- Flat slide that releases a lifting table's brake when pulled 10 mm forward. It must then stay released by itself. Hand force at most 30 N.
- Datum: centre of a rail carriage on the table top.
- Guides: four, 12 wide, 10 long and 5.4 high, at ±44 sideways, 33 ahead and behind; keepers lie on them.
- Carriage, 58.8 x 32 mm, and a 12 mm post, 30 behind, stand through the slide's level.
- Brake rollers: 6 mm across, upright, axes ±56.2 sideways and 80 behind, 0.6 to 4 above the table. Each is pushed outward with 46 N, rising to 52 N when drawn in 1 mm. The brake lets go after 0.1 mm, and its shoes must then stay clear.
- Column slots, 58 behind: free from 57.75 to 62.5 sideways.
- Handle: screwed on top, M3 at 0 and ±34 sideways, 52 ahead.
- Wiped with ethanol; 400 a year.

Two rollers 80 mm behind the carriage's centre have to be drawn inward by a forward pull. A single 5 mm plate of 304 does it, laser-cut with its cams in the outline and then tapped for the handle.

- **Cams:** pushed in, each leg stands 0.3 mm off its roller, so the shoes get the full spring force. The ramp rises 1.3 mm in 8.5 mm: 2 × 52 × 1.3 / 8.5 = 16 N plus friction. Past the crest a back slope of 1 in 10 holds the slide out with about 10 N, and the rollers stay drawn in by almost 0.9 mm, less what the legs bend.
- **Legs:** the slot leaves room for 3.7 mm of width. Released, each sees 51 × 33.5 / (5 × 3.7² / 6) = 150 MPa, under the 205 MPa yield of 304.
- **Windows:** four, 12.5 x 20 mm, run on the guides and end the travel at 20 − 10 = 10 mm. The large middle one clears the carriage, and the post by 0.5 mm when pulled out.

CAD program (OpenSCAD, mm):

```openscad
// Brake slide. Pulled out, its ramps draw the brake rollers inward and go past their crests, so that it stays.
// The carriage's centre on the table top is at [0, AXIS_Y, TABLE_TOP]; the front is toward -y.

$fn = 96;

SIDES = [-1, 1];
AXIS_Y = -58;
TABLE_TOP = 74;
BRAKE = 10;
RAM_Y = 22;
ROLLER_X = 56.2;
DETENT_Y = -28;

LID_SCREWS = [for (a = SIDES, b = SIDES) [a * 44, AXIS_Y + b * 33]];
HANDLE_SCREWS = [for (x = [-34, 0, 34]) [x, -110]];

CAM = [[-0.6, BRAKE + 2.5], [-1, BRAKE - 1.5], [0.3, 0], [0.3, -2], [-0.9, -6]];

z = [TABLE_TOP + 0.1, TABLE_TOP + 5.1];
cam = [for (c = CAM) [ROLLER_X + 3 + c.x, RAM_Y + c.y, 0]];

function unit(v) = v / norm(v);

// The arc that rounds corner p between its neighbours a and b.
function corner_arc(a, p, b, r) =
    let (
        u = unit(a - p),
        v = unit(b - p),
        half = acos(u * v) / 2,
        centre = p + unit(u + v) * r / sin(half),
        from = p + u * r / tan(half) - centre,
        to = p + v * r / tan(half) - centre,
        start = atan2(from.y, from.x),
        turn = atan2(from.x * to.y - from.y * to.x, from * to),
        steps = ceil($fn / 4)
    )
    [for (i = [0 : steps])
        centre + r * [cos(start + turn * i / steps), sin(start + turn * i / steps)]];

// A polygon; the third number of a corner is its radius.
module outline(corners) {
    n = len(corners);
    flat = [for (c = corners) [c.x, c.y]];
    polygon([
        for (i = [0 : n - 1])
            let (r = corners[i][2])
            each r > 0
                ? corner_arc(flat[(i + n - 1) % n], flat[i], flat[(i + 1) % n], r)
                : [flat[i]]
    ]);
}

// The same from its right half.
module symmetric(corners) {
    outline(concat(
        corners,
        [for (i = [len(corners) - 1 : -1 : 0]) [-corners[i].x, corners[i].y, corners[i][2]]]
    ));
}

// A rectangle between limits, its corners rounded.
module window(x, y, r) {
    offset(r) offset(delta = -r)
        translate([min(x), min(y)])
            square([max(x) - min(x), max(y) - min(y)]);
}

module slide() {
    translate([0, 0, z[0]])
        linear_extrude(z[1] - z[0])
            difference() {
                symmetric(concat(
                    [[44, -124, 2], [44, -104, 1], [62, -104, 2], [62, cam[0].y, 0]],
                    cam,
                    [[cam[len(cam) - 1].x, -4, 2.5]]
                ));
                window([-31, 31], [-103, DETENT_Y + 6.5 + BRAKE], 2);
                for (p = LID_SCREWS)
                    window([p.x - 6.25, p.x + 6.25], [p.y - 5, p.y + 5 + BRAKE], 1);
                for (s = SIDES)
                    window([s * 37, s * 55], [AXIS_Y - 13, AXIS_Y + 23], 3);
                for (p = HANDLE_SCREWS)
                    translate(p) circle(d = 3);
            }
}

slide();
```
